The middle link of a prosthetic little finger needs a palm side that grips what the hand holds.
- The link has a rigid core to which this part is bonded. Measured from the link's rear joint axis, the core is free from 7.5 to 16.2 mm.
- The core's section is 11.3 mm wide at the height of the axis, 8.8 mm at 3.6 below it and 3.2 mm at its foot, 6.1 below.
- From 7.5 to 9.3 mm the core runs out to the surface over a width of 5 mm, because a cord bears there.
- The link's hard flanks, about 15 mm apart, begin 1 mm below the axis and should run on smoothly.
- The link behind swings up to a plane at 45° through the rear axis, so nothing may stand more than 7.5 mm below it at the rear end.
- Skin oil, sweat, kitchen grease. 100 a year.

Grip and grease together point to nitrile rubber. The piece is a small open channel, so it is pressed in a simple mould.

It is 8.7 mm long and wraps the core from one flank to the other. Under the core's foot the rubber is about 1.2 mm thick and its surface lies 7.3 mm below the axis, inside the 7.5 mm that the link behind leaves. At the flanks it is about 2 mm thick and ends 1 mm below the axis, level with the hard surface above.

At the rear end a gap, 5 mm wide and 1.8 mm long, lets the core come through, so the cord runs on the core and never on rubber. A notch in each flank, 2.2 mm long, carries on the finger's styling. It is 1.4 mm deep at the rubber's upper edge, where 0.8 mm of rubber is left over the core, and fades out 4.2 mm below the axis.

The part in build123d (millimetres):

```python
"""Little middle pad."""

import math
from bisect import bisect
from collections import namedtuple
from functools import cache
from itertools import accumulate
from build123d import *

PAN_HEAD = {1.6: (3.2, 1.3), 2: (4, 1.6)}
Hinge = namedtuple("Hinge", "barrel fork cheek pin_d pin flex slot spring_y tendon lip wire coil turns preload lane gap", defaults=[0, 0])
KNUCKLE = Hinge(barrel=4.5, fork=6.6, cheek=9, pin_d=3, pin=18, flex=90, slot=(-3.3, 4.2), spring_y=1, tendon=4.8, lip=3, wire=0.7, coil=7.6, turns=7, preload=44)
MIDDLE_JOINT = Hinge(barrel=3.5, fork=5.3, cheek=8, pin_d=2.5, pin=16, flex=90, slot=(-3.3, 3.2), spring_y=0.5, tendon=4.15, lip=3, wire=0.5, coil=5.8, turns=8, preload=70)
SMALL_JOINT = MIDDLE_JOINT._replace(cheek=7.4, pin=14)
END_JOINT = SMALL_JOINT._replace(fork=4.9, flex=46, slot=(-3, 3), spring_y=-0.9, tendon=1.65, wire=0.6, turns=5, preload=34, lane=2, gap=7)
SMALL_END_JOINT = END_JOINT._replace(cheek=7)
THUMB_END_JOINT = SMALL_END_JOINT._replace(gap=14)
CRANK_AT = (5.5, -2.7)
CRANK_PIN = (2, 10)
Finger = namedtuple("Finger", "at fan roll base middle tip girth bend middle_joint end_joint")
FINGERS = {
    "index": Finger((96, -32, -7.3), -4.2, 0, 41, 24.5, 28.5, 1, 16.5, MIDDLE_JOINT, END_JOINT),
    "middle": Finger((101.5, -10.5, -5), 0, 5.5, 46, 24.5, 28.5, 1, 14, MIDDLE_JOINT, END_JOINT),
    "ring": Finger((99.5, 13, -5), 9, 4, 41, 24.5, 28.5, 1, 14, MIDDLE_JOINT, END_JOINT),
    "little": Finger((96, 35, -4), 12, 2, 33.5, 21.5, 24.5, 0.9, 14, SMALL_JOINT, SMALL_END_JOINT),
}
MIDDLE_ROWS = [(-0.2, 8.5, 8.1, 7.1), (0.25, 8.6, 8.4, 7.3), (0.65, 8.4, 8.3, 7.3), (1.25, 7.8, 7.5, 7)]
PAD_SEAM, PAD_CAP = 1, 5  # the grip pads begin this far under the joint axes, and rise over this length to cap the tips
KEEL = [(6.3, 0), (4.9, -3.6), (1.8, -6.1)]  # half section of the rigid core inside a pad
LIP = (2, 2.5)  # where the tendon bears on a segment the core runs out to the skin: length there, half width
COUPLER_LIP = (8.5, 4.2)  # the same at the far end of a finger's first link; not used in this pad
NOTCH, PAD_NOTCH = (2.2, 1), (-6, -PAD_SEAM)  # side notches: length, depth from a nominal flank; heights of the one under the seam
CLAMP_X = (9, 14.5)
CLAMP_Z = -1.6
THUMB_CLAMP_Z = -2.2
CLAMP_SCREW = (2, 4)
BOLLARD, BOLLARD_FLANGE = (2.1, 2.8, 1.3), (4.5, 0.7)  # bore, neck, height; diameter, thickness
KEEL_END = 18.8  # of a tip's core
CLAMP_SLOT = 2.8  # in a fingertip's pad only, for the driver and the tendon's tail
THUMB_TIP = 30
THUMB_TIP_ROWS = [(-0.15, 6.6, 6.3, 5.8), (0.12, 6.8, 5.9, 7.2), (0.45, 7.4, 4.4, 10), (0.72, 6.8, 3, 9), (0.89, 5.2, 1.8, 6.7), (0.97, 3.2, 0.5, 4.2), (1, 1, -1, 2.4)]


def tan(degrees):
    return math.tan(math.radians(degrees))


def block(x0, x1, y0, y1, z0, z1):
    return Solid.make_box(abs(x1 - x0), abs(y1 - y0), abs(z1 - z0), Plane((min(x0, x1), min(y0, y1), min(z0, z1))))


def rod(a, b, d, d_end=None):
    """A cylinder, or a cone, from a to b."""
    run = Vector(b) - Vector(a)
    plane = Plane(a, z_dir=run)
    return Solid.make_cone(d / 2, d_end / 2, run.length, plane) if d_end else Solid.make_cylinder(d / 2, run.length, plane)


def prism(axis, outline, a, b, corner=0.0):
    """An outline in the two other coordinates, drawn out along that axis from a to b."""
    k = "xyz".index(axis)
    face = Face(Wire.make_polygon([(*p[:k], a, *p[k:]) for p in outline]))
    if corner:
        face = face.fillet_2d(corner, face.vertices())
    return Solid.extrude(face, Vector([(b - a) * (i == k) for i in range(3)]))


def even(rows, count):
    """Rows at even steps, on curves that pass through the given ones and never overshoot them."""
    steps = [math.hypot(b[0] - a[0], max(abs(v - u) for u, v in zip(a[1:5], b[1:5]))) for a, b in zip(rows, rows[1:])]
    rates = [[(v - u) / h for u, v in zip(a, b)] for a, b, h in zip(rows, rows[1:], steps)]
    slopes = [rates[0], *([2 * p * q / (p + q) if p * q > 0 else 0 for p, q in zip(a, b)] for a, b in zip(rates, rates[1:])), rates[-1]]
    run, out = [0, *accumulate(steps)], []
    for i in range(count):
        s = i * run[-1] / (count - 1)
        k = min(bisect(run, s), len(steps)) - 1
        t, h = (s - run[k]) / steps[k], steps[k]
        out.append([(1 + 2 * t) * (1 - t) ** 2 * a + t * (1 - t) ** 2 * h * p + t * t * (3 - 2 * t) * b + t * t * (t - 1) * h * q
                    for a, b, p, q in zip(rows[k], rows[k + 1], slopes[k], slopes[k + 1])])
    return out


def section(x, y0, y1, z0, z1, above=2.2, below=2.2, mid=0.0):
    """The outline across X: two half superellipses that meet at height mid."""
    y, half, edges, spans = (y0 + y1) / 2, (y1 - y0) / 2, [], 8
    for high, power in ((z1 - mid, above), (z0 - mid, below)):
        turns = [k * math.pi / 200 for k in range(201)]
        fine = [Vector(x, y + half * math.copysign(abs(math.cos(t)) ** (2 / power), math.cos(t)), mid + high * round(math.sin(t), 9) ** (2 / power)) for t in turns]
        run = [0, *accumulate((b - a).length for a, b in zip(fine, fine[1:]))]
        spots = [(bisect(run, s := run[-1] * k / spans) - 1, s) for k in range(1, spans)]
        points = [fine[0], *(fine[i] + (fine[i + 1] - fine[i]) * ((s - run[i]) / (run[i + 1] - run[i])) for i, s in spots), fine[-1]]
        ends = [Vector(0, 0, sign * math.copysign(run[-1] / spans, high)) for sign in (1, -1)]
        edges.append(Edge.make_spline(points, ends, parameters=list(range(spans + 1)), scale=False))
    return Wire(edges)


def body(rows, grow=0.0, count=7):
    """A smooth solid along X through rows (x, y0, y1, z0, z1, ...), larger all round by grow."""
    return Solid.make_loft([section(x, y0 - grow, y1 + grow, z0 - grow, z1 + grow, *rest) for x, y0, y1, z0, z1, *rest in even(rows, count)])


Segment = namedtuple("Segment", "rows length girth root nose plates pad notches")


def middle_segment(f):
    return Segment(tuple(MIDDLE_ROWS), f.middle, f.girth, f.middle_joint, f.end_joint, ("middle", "shield"), f.girth, ((1.7, 4.3), PAD_NOTCH))


THUMB_TIP_SEGMENT = Segment(tuple(THUMB_TIP_ROWS), THUMB_TIP, 1, THUMB_END_JOINT, None, ("chevron",), 0.8, ((-2.4, 0), (-9, -4.2)))


@cache
def segment_skin(s, grow=0.0):
    rows = [(t * s.length, -w * s.girth, w * s.girth, -down, up * s.girth, 2.4, 2.1, (up * s.girth - down) / 2 + 0.08 * w) for t, w, up, down in s.rows]
    if s.nose:
        return body(rows, grow, 6)
    return body(rows[:4], grow, 6) if grow else body(rows, count=14)


def pad_span(s):
    start = CRANK_AT[0] + CRANK_PIN[0] if has_crank(s) else s.root.barrel + 1.6
    return start, s.length - s.nose.barrel - 1.8 if s.nose else s.length + 2


def has_crank(s):
    return s.root in (MIDDLE_JOINT, SMALL_JOINT)


def keel(s):
    """The rigid core that a grip pad wraps; it carries the tendon."""
    start, end = pad_span(s)
    outline = [(y * s.pad, z) for y, z in KEEL] + [(-y * s.pad, z) for y, z in reversed(KEEL)]
    if not s.nose:
        taper = 1 if s == THUMB_TIP_SEGMENT else 0.75 * s.girth
        return Solid.make_loft([Wire.make_polygon([(x, y * size, z * size) for y, z in outline]) for x, size in ((start, 1), (KEEL_END, taper))], ruled=True)
    with BuildPart() as core:
        add(prism("x", outline, start, end))
        length, half = LIP
        add(block(start, s.rows[1][3] * tan(s.root.flex / 2) + length, -half, half, -10, -1))
        if s.root == KNUCKLE:
            length, half = COUPLER_LIP
            add(block(end, s.length - s.rows[3][3] * tan(s.nose.flex / 2) - length, -half, half, -10, -1))
    return core.part


def pad_seam(s, x0, x1):
    """The line at which a pad ends on the flanks."""
    cap = s.length - PAD_CAP
    return [(x0, -PAD_SEAM), (x1, -PAD_SEAM)] if s.nose else [(x0, -PAD_SEAM), (cap, -PAD_SEAM), (x1, x1 - cap - PAD_SEAM)]


def clamp_z(s):
    return THUMB_CLAMP_Z if s == THUMB_TIP_SEGMENT else CLAMP_Z


def clamp_outline(width):
    with BuildSketch() as outline:
        with Locations((sum(CLAMP_X) / 2, 0)):
            SlotCenterToCenter(CLAMP_X[1] - CLAMP_X[0], width)
    return outline.sketch


def pad_zone(s):
    start, end = pad_span(s)
    return prism("y", [*pad_seam(s, start, end), (end, -15), (start, -15)], -15, 15)


def fold(h, side):
    """All that lies beyond a segment's end: a backstop above the axis, a slope below it that lets the joint close."""
    return prism("y", [(0, 0), (0, 25), (-side * 30, 25), (-side * 30, -25), (side * 25 * tan(h.flex / 2), -25)], -25, 25)


def side_notches(s):
    length, depth = NOTCH
    x, (_, half, up, down) = s.length * 0.49, s.rows[2]
    cuts = []
    for z0, z1 in s.notches:
        z = (z0 + z1) / 2
        flank = half * s.girth * (1 - (abs(z) / ((up * s.girth if z > 0 else down) + 1)) ** 2.4) ** (1 / 2.4)
        cuts += [block(x - length / 2, x + length / 2, side * (flank - depth), side * 15, z0, z1) for side in (1, -1)]
    return cuts


def pad_blank(s):
    """A segment's palm side, before its core is taken out."""
    with BuildPart() as blank:
        add(segment_skin(s))
        add(pad_zone(s), mode=Mode.INTERSECT)
        add(fold(s.root, 1), mode=Mode.SUBTRACT)
        if s.nose:
            add(Pos(s.length, 0, 0) * fold(s.nose, -1), mode=Mode.SUBTRACT)
        else:
            extrude(clamp_outline(CLAMP_SLOT), -15, mode=Mode.SUBTRACT)
        add(side_notches(s), mode=Mode.SUBTRACT)
    return blank.part


def pad_core(s):
    """What a pad leaves room for: the keel, and in a tip the heads of the bollards' screws."""
    d, height = PAN_HEAD[CLAMP_SCREW[0]]
    return keel(s) if s.nose else keel(s) + [rod((x, 0, 0), (x, 0, clamp_z(s) - BOLLARD[2] - height), BOLLARD_FLANGE[0] + 0.4, d + 0.4) for x in CLAMP_X]


LITTLE = FINGERS["little"]
s = middle_segment(LITTLE)

with BuildPart() as piece:
    add(pad_blank(s))
    add(pad_core(s), mode=Mode.SUBTRACT)

result = piece.part
```
